This part carries the battery holder on top of a small car and ties the frame together. Measure from its own centre, along and across the car.

Below it stand two upright plates, 2.5 mm thick, centred 10.65 mm to each side. Each has two tabs 11 mm long and 2.5 high, centred 16 mm ahead and 16 behind. Midway between its two tabs, each plate's top edge has a notch 1.6 mm wide and 5.5 deep for a 2.3 mm tapping screw, 7 long, with a 3.8 mm head.

The holder is 58 x 31.6 mm, centred 1.4 mm rearward. It sits on two adhesive pads, 20 mm along the car by 24 across, centred 12.5 mm ahead and behind. Two 1.3 mm leads drop from the holder's front and run back underneath. A hand pressing in cells loads it with 50 N downward. We build 20,000 a year for classrooms.

The deck has to locate on four tabs, take two screws and give the pads a flat face. A laser-cut plywood rectangle does all three.

At 58 x 31 mm it lies under nearly the whole holder, and its front edge leaves the leads free to drop past it. The corners have a 4 mm radius for small hands.

It is 2.5 mm thick, so the tabs end flush with its top and don't lift the holder. Each slot is 11.2 x 2.7 mm, 0.2 mm over the tab both ways, and leaves 3.5 mm of wood to the long edge. The screw holes are 2.5 mm, so the 2.3 mm screws pass freely and pull the deck down as they bite in the notches.

The pads reach 12 mm to each side and the plates stand at 10.65 mm, with their inner faces at 9.4 mm. Spread evenly, only about a fifth of the 50 N therefore goes straight down into the plates; the rest bends the deck between them. At the middle that makes 25 x (10.65 - 6) = 116 N mm. On the 40 mm of deck under the pads, 2.5 mm thick, it is 2.8 MPa, which is little for plywood.

CAD program (OpenSCAD, mm):

```openscad
// Deck.

$fn = 96;

PLY = 2.5;
SLOT = PLY + 0.2;  // width of a slot
TAB_PLAY = 0.2;  // a slot is so much longer than its tab
SCREW_PLAY = 0.2;  // a screw hole is so much wider than its screw
GAP = 18.8;  // between the side plates: the thickness of the TT gearbox
DECK_L = 58;
DECK_W = 31;
DECK_R = 4;
DECK_TAB = 11;
DECK_TAB_PITCH = 32;
SCREW_D = 2.3;

module deck() {
    linear_extrude(PLY)
        difference() {
            offset(r = DECK_R)
                square([DECK_W - 2 * DECK_R, DECK_L - 2 * DECK_R], center = true);
            for (side = [-1, 1])
                translate([side * (GAP + PLY) / 2, 0]) {
                    for (end = [-1, 1])
                        translate([0, end * DECK_TAB_PITCH / 2])
                            square([SLOT, DECK_TAB + TAB_PLAY], center = true);
                    circle(d = SCREW_D + SCREW_PLAY);
                }
        }
}

deck();
```
